Design the upper skin of the left aileron for a 23 kg unmanned aircraft. A lower skin closes the aileron on its chord plane.

Everything is measured from the hinge axis and from the aileron's outer end. The aileron is 632 mm long and needs 1 mm free at each end. Its trailing edge is 52 mm behind the axis at the outer end and 79 at the inner. The wing is 16 mm thick at the axis at the outer end and 24 at the inner, and its skins' lips reach over the aileron's nose. It turns 20 degrees up and down.

Two hinge lugs, 3 mm thick and 7 high, enter from the front at 208 and 432 mm and hold the hinge rod. Five flat ribs are bonded inside. The air loads the aileron with some 24 N at 110 km/h. Temperatures run from -25 to 45 °C. 150 a year.

The nose is an arc about the hinge axis, of 8 mm radius at the outer end and 12 at the inner. Its gap to the wing's lips therefore stays the same as the aileron turns. From the arc the skin runs straight to the trailing edge.

It is vacuum-formed from 0.9 mm polycarbonate, which stays tough at -25 °C. Parting the aileron on its chord plane gives an open trough that comes off the tool, and the ribs can be bonded in before it closes. The edge stops 0.075 mm short of that plane, for half the glue line. The 24 N spread over 630 mm of skin on five ribs are a light load.

Two notches, 4.6 mm wide, are routed through the nose for the lugs. They leave 0.8 mm on each side of a lug. They run back to 1.5 mm ahead of the axis, so the lugs stay clear over the full 20 degrees either way.

CAD program (FreeCAD, mm):

```python
"""Left upper aileron skin."""

import math
import FreeCAD as App
import Part
from FreeCAD import Vector

SEAM = 0.15
SKIN = 0.9
BLUNT = 1.1  # half the thickness of a trailing edge
BOOM_X = 410
TIP_X = 1310
CHORD, TIP_CHORD, TIP_SWEEP = 380, 218, 48
WING_RISE = {1: 0.092, -1: 0.040}  # greatest height above and below the chord, as a share of it
RIB_T = 3
AILERON = [(650, 80), (1280, 52)]  # x of each end, hinge line ahead of the trailing edge
HORN_X = 846
THRUST_GAP = 0.2


def solve(f, lo, hi):
    """Where f changes its sign between lo and hi."""
    rising = f(hi) > f(lo)
    for _ in range(40):
        mid = (lo + hi) / 2
        lo, hi = (lo, mid) if (f(mid) > 0) == rising else (mid, hi)
    return (lo + hi) / 2


def thickness(u):
    """The NACA four-digit thickness at a share u of the chord; 1 at its greatest."""
    return 10 * (0.2969 * math.sqrt(u) - 0.126 * u - 0.3516 * u ** 2 + 0.2843 * u ** 3 - 0.1036 * u ** 4)


def wing_plan(x):
    """Leading edge and chord."""
    t = max(abs(x) - BOOM_X, 0) / (TIP_X - BOOM_X)
    return -TIP_SWEEP * t, CHORD + (TIP_CHORD - CHORD) * t


def wing_z(x, y, face):
    """Height of the wing's upper (1) or lower (-1) face."""
    le, chord = wing_plan(x)
    u = (le - y) / chord
    return face * (chord * WING_RISE[face] * thickness(u) + BLUNT * u)


def wing_te(x):
    le, chord = wing_plan(x)
    return le - chord


# The hinge runs along x from the outer end of the aileron to the inner one
stations = [(-x, wing_te(-x) + ahead) for x, ahead in reversed(AILERON)]
ends = [Vector(x, y, (wing_z(x, y, 1) + wing_z(x, y, -1)) / 2) for x, y in stations]
radii = [(wing_z(x, y, 1) - wing_z(x, y, -1)) / 2 for x, y in stations]
length = (ends[1] - ends[0]).Length
axis = (ends[1] - ends[0]) / length
forward = Vector(-axis.y, axis.x, 0).normalize()


def chord_at(x):
    """Distance from the hinge to the wing's trailing edge."""
    def gap(c):
        p = ends[0] + axis * x - forward * c
        return p.y - wing_te(p.x)
    return solve(gap, 10, 150)


chords = [chord_at(0), chord_at(length)]


def size(x):
    """Nose radius and chord at x along the hinge."""
    return [a + (b - a) * x / length for a, b in (radii, chords)]


def section(x):
    """The skin's closed profile at x along the hinge."""
    r, chord = size(x)
    turn = math.pi / 2 + math.asin((r - SKIN) / chord)

    def nose(depth):
        """Three points of the nose's arc."""
        return [Vector(x, (r - depth) * math.cos(a), (r - depth) * math.sin(a)) for a in (0, turn / 2, turn)]

    outer, inner = nose(0), nose(SKIN)
    edge = Vector(x, -chord, SKIN)
    foot = Vector(x, -chord, 0)
    heel = Vector(x, -chord + 0.4, 0)
    return Part.Wire([
        Part.Arc(*outer).toShape(),
        Part.makeLine(outer[2], edge),
        Part.makeLine(edge, foot),
        Part.makeLine(foot, heel),
        Part.makeLine(heel, inner[2]),
        Part.Arc(inner[2], inner[1], inner[0]).toShape(),
        Part.makeLine(inner[0], outer[0]),
    ])


skin = Part.makeLoft([section(1), section(length - 1)], True, True)

# A formed half ends short of its parting plane, by its share of the glue line
seam = Part.makeBox(length + 100, 300, 10 + SEAM / 2, Vector(-50, -200, -10))

# Notches for the hinge lugs
horn = (HORN_X - AILERON[0][0]) / axis.x
HINGE_LUGS = (horn + RIB_T + THRUST_GAP, 424)  # from the aileron's inner end; the first lies between horn and thrust rib, and locates the aileron
notches = []
for lug in HINGE_LUGS:
    x = length - lug
    notch = Part.makeBox(4.6, 18.5, 40, Vector(x - 2.3, 1.5, -10))
    notches.append(notch.makeFillet(1.6, [e for e in notch.Edges if e.BoundBox.ZLength > 39]))

result = skin.cut(seam)
for notch in notches:
    result = result.cut(notch)
Part.show(result)
```
